The front underside of a robot's watertight steel hull closes the space between two flat side walls, whose inner faces stand 560 mm apart, and follows their edge: in side view from the joint with the rear floor at (0, 0), level to (800, 0), up to (1,060, 230) and upright to (1,060, 355), where a flat rim closes the top. Two work lamps, 76 mm across, and a driving camera midway between them have M16 stems that pass through the upright front 295 mm above the floor, 190 mm apart, with their nuts inside. The machine weighs 500 kg and scrapes over rubble in hose water, so dents are allowed but leaks are not; 40 are needed a year.

Three plates would need two cross seams, each 560 mm long, just where the rubble scrapes. I make it in one piece: a laser-cut blank of 4 mm S235, folded up twice, by 41.5 and 48.5 degrees. Mild steel dents before it cracks, and welds to the steel walls all along its edges. Both folds are straight and run the full width, with an inside radius of 4 mm, equal to the thickness, so a press brake makes them with standard tools and 40 a year need no die. The three holes are 16.5 mm for the M16 stems. They lie 65 mm above the upper fold, so a lamp's 38 mm radius sits wholly on the flat.

The part in CadQuery (millimetres):

```python
"""Belly."""

import math
import cadquery as cq

HULL_X, SIDE_T, SHELL_T = 285, 5, 4
HULL_IN = HULL_X - SIDE_T
RIM_Z = 535
FLOOR_Z = 180
NOSE_Y = 1290
SEAM_Y = 230
NOSE = [(1030, FLOOR_Z), (NOSE_Y, 410), (NOSE_Y, RIM_Z)]
LAMP_X, LAMP_Z = 190, 475  # in the nose


def strip(points, half, t, r):
    """A plate bent up along a line of outer corners (y, z). Its first leg lies on XY, from the origin along y."""
    y0, z0 = points[0]
    outer = [(y - y0, z - z0) for y, z in points]
    heads = [math.atan2(b[1] - a[1], b[0] - a[0]) for a, b in zip(outer, outer[1:])]
    turns = [0] + [b - a for a, b in zip(heads, heads[1:])] + [0]

    # inner corners, t inside the outer line
    inner = []
    for (y, z), head, turn in zip(outer, heads[:1] + heads, turns):
        back = t * math.tan(turn / 2)
        inner.append((
            y - back * math.cos(head) - t * math.sin(head),
            z - back * math.sin(head) + t * math.cos(head),
        ))

    plate = cq.Workplane("YZ").polyline(outer + inner[::-1]).close().extrude(half, both=True)
    for corners, radius in ((outer, r + t), (inner, r)):
        for y, z in corners[1:-1]:
            plate = plate.edges(cq.selectors.NearestToPointSelector((0, y, z))).fillet(radius)
    return plate


belly = strip([(SEAM_Y, FLOOR_Z)] + NOSE, HULL_IN, SHELL_T, SHELL_T)

# lamps and camera
lamps = (
    cq.Workplane("XZ", origin=(0, NOSE_Y - SEAM_Y + 1, 0))
    .pushPoints([(x, LAMP_Z - FLOOR_Z) for x in (-LAMP_X, 0, LAMP_X)])
    .circle(16.5 / 2)
    .extrude(SHELL_T + 2)
)
belly = belly.cut(lamps)

result = belly
```
